Vacuum has to get from a hose that doesn't turn into a shaft that does, at up to 1000 deg/s and without end. The part hangs from a motor's lid and reaches up into the shaft.

Taking the lid's lower face as zero: the lid is 6.5 mm thick there, with a 10 mm bore and two M3 threads 17 mm apart. The shaft's lower end is at 57 mm; it has a 6 mm bore, 10 mm deep, for an O-ring of 4.2 × 1 mm. Lid and shaft belong to different parts of the stack, so don't count on them being exactly in line. From beneath comes a push-in fitting with an M5 thread, 3.5 mm long and 8 mm across. The only load is 0.85 bar of vacuum and the seal's drag. One per robot, 300 a year.

Lid and shaft can't be trusted to line up, so the shaft does the centring. The body is 9.8 mm in the lid's 10 mm bore and can shift a little before its two screws are tightened.

It is turned from C360 brass, which drills cleanly: the air passage is 69 mm long. A 24 mm flange, 4 mm thick, takes the M3 screws. The body ends 1 mm short of the shaft, and a 5.8 mm tip goes on 8 mm into it. The O-ring's groove has a 4.4 mm root, so the ring has 0.8 mm of room and is squeezed by a fifth.

The passage has two diameters. From the flange it is 4.2 mm, the core of the M5 thread, for 44 mm. That size would leave 0.1 mm of wall under the groove, so from the tip it is 2.7 mm, which leaves 0.85 mm.

The model, in build123d:

```python
"""Vacuum stem. z = 0 is the flange's lower face; the lid's lower face is at z = 4, and z points up into the shaft."""

import math
from collections import namedtuple
from build123d import *

WIDE_FIT = 0.2  # play of the stem in the lid's bore; the shaft centres it
LEAD = 0.5  # lead-in chamfer
EDGE = 0.3  # broken edge
HOUSING_H = 80
ARM_MOTOR_Z = 401
WAIST_MOTOR_Z = ARM_MOTOR_Z - HOUSING_H
SHAFT_END = 366
LID_T = 12
STEM_D, STEM_FLANGE, STEM_FLANGE_T, STEM_SPAN = 10, 24, 4, 17
SEAL_TIP = 5.8
SEAL_GROOVE = (4.4, 1.4)
AIR_D = 2.7
NO_2, NO_4, QUARTER = 2.18, 2.84, 6.35
THREADS = {NO_2: (0.454, 1.75, 2.5, 4.2), 2.5: (0.45, 2.05, 2.9, 5), NO_4: (0.635, 2.25, 3.2, 5.5), 3: (0.5, 2.5, 3.4, 6),
           4: (0.7, 3.3, 4.5, 8), 5: (0.8, 4.2, 5.5, 9.5), 6: (1, 5, 6.6, 11), QUARTER: (1.27, 5.1, 6.8, 11)}
DRILL_POINT = 140
UP = (0, 0, 1)
DOWN = (0, 0, -1)
Holes = namedtuple("Holes", "at way d depth through thread tap_depth ream bore sunk mouth")
HOLES, SECTIONS = [], []  # the hole table and the turned section of the piece that is built


def polar(r, angle):
    return r * math.cos(math.radians(angle)), r * math.sin(math.radians(angle))


def ring_of(pcd, count, start=0):
    return [polar(pcd / 2, start + 360 * k / count) for k in range(count)]


def level(z, points):
    return [(x, y, z) for x, y in points]


def facing(points, way):
    """A place at each point, with its -z along the way in which a drill or screw goes."""
    return [Plane(origin=p, z_dir=-Vector(way)).location for p in points]


def chamfered(corners):
    """An outline from corners (diameter, z) or (diameter, z, chamfer), as (radius, z)."""
    points, outline = [Vector(c[0] / 2, c[1]) for c in corners], []
    for k, corner in enumerate(corners):
        near = (points[k - 1], points[(k + 1) % len(points)]) if len(corner) > 2 else ()
        outline += [points[k] + (p - points[k]).normalized() * corner[2] for p in near] or [points[k]]
    return [(p.X, p.Y) for p in outline]


def half_section(outline):
    with BuildSketch(Plane.XZ) as section:
        with BuildLine():
            Polyline(outline, close=True)
        make_face()
    return section.sketch


def turned(*corners):
    """Revolves a half section about z."""
    SECTIONS.append(chamfered(corners))
    revolve(half_section(SECTIONS[-1]), Axis.Z)


def drilled(at, way, d, depth, through=True, thread=0, tap_depth=0, ream=False, bore=0, sunk=0, mouth=0):
    HOLES.append(Holes(list(at), tuple(way), d, depth, through, thread, tap_depth, ream, bore, sunk, mouth))
    top = (thread or d) / 2
    rim = bore / 2 or top
    wall = [(mouth / 2, 0), (rim, rim - mouth / 2)] if mouth else [(rim, 0)]
    wall += [(rim, -sunk), (top, -sunk)] if bore else []
    wall += [(top, -tap_depth), (d / 2, -tap_depth), (d / 2, -depth)] if thread and not through else [(top, -depth)]
    point = 0 if through else d / 2 / math.tan(math.radians(DRILL_POINT / 2))
    drill = Solid.revolve(half_section([(0, 0), *wall, (0, -depth - point)]).face(), 360, Axis.Z)
    with Locations(*facing(at, way)):
        add(drill, mode=Mode.SUBTRACT)


def clearance(at, way, m, depth):
    drilled(at, way, THREADS[m][2], depth)


def seal_groove(d, z):
    """The corners of an O-ring groove in a stem, upward."""
    root, width = SEAL_GROOVE
    return (d, z - width / 2), (root, z - width / 2), (root, z + width / 2), (d, z + width / 2)


STEM_SCREWS = ring_of(STEM_SPAN, 2, 90)
STEM_Z = WAIST_MOTOR_Z - LID_T - STEM_FLANGE_T
STEM_NECK_Z, STEM_SEAL_Z, STEM_WAY = SHAFT_END - 1, SHAFT_END + 5, 44

neck, seal = STEM_NECK_Z - STEM_Z, STEM_SEAL_Z - STEM_Z
end, core = seal + 3, THREADS[5][1]
with BuildPart() as part:
    turned((0, 0), (STEM_FLANGE, 0, EDGE), (STEM_FLANGE, STEM_FLANGE_T, EDGE), (STEM_D - WIDE_FIT, STEM_FLANGE_T), (STEM_D - WIDE_FIT, neck, LEAD), (SEAL_TIP, neck),
           *seal_groove(SEAL_TIP, seal), (SEAL_TIP, end, LEAD), (0, end))
    drilled([(0, 0, 0)], UP, core, STEM_WAY, False, thread=5, tap_depth=6)
    drilled([(0, 0, end)], DOWN, AIR_D, end - STEM_WAY)
    clearance(level(0, STEM_SCREWS), UP, 3, STEM_FLANGE_T)

result = part.part
```
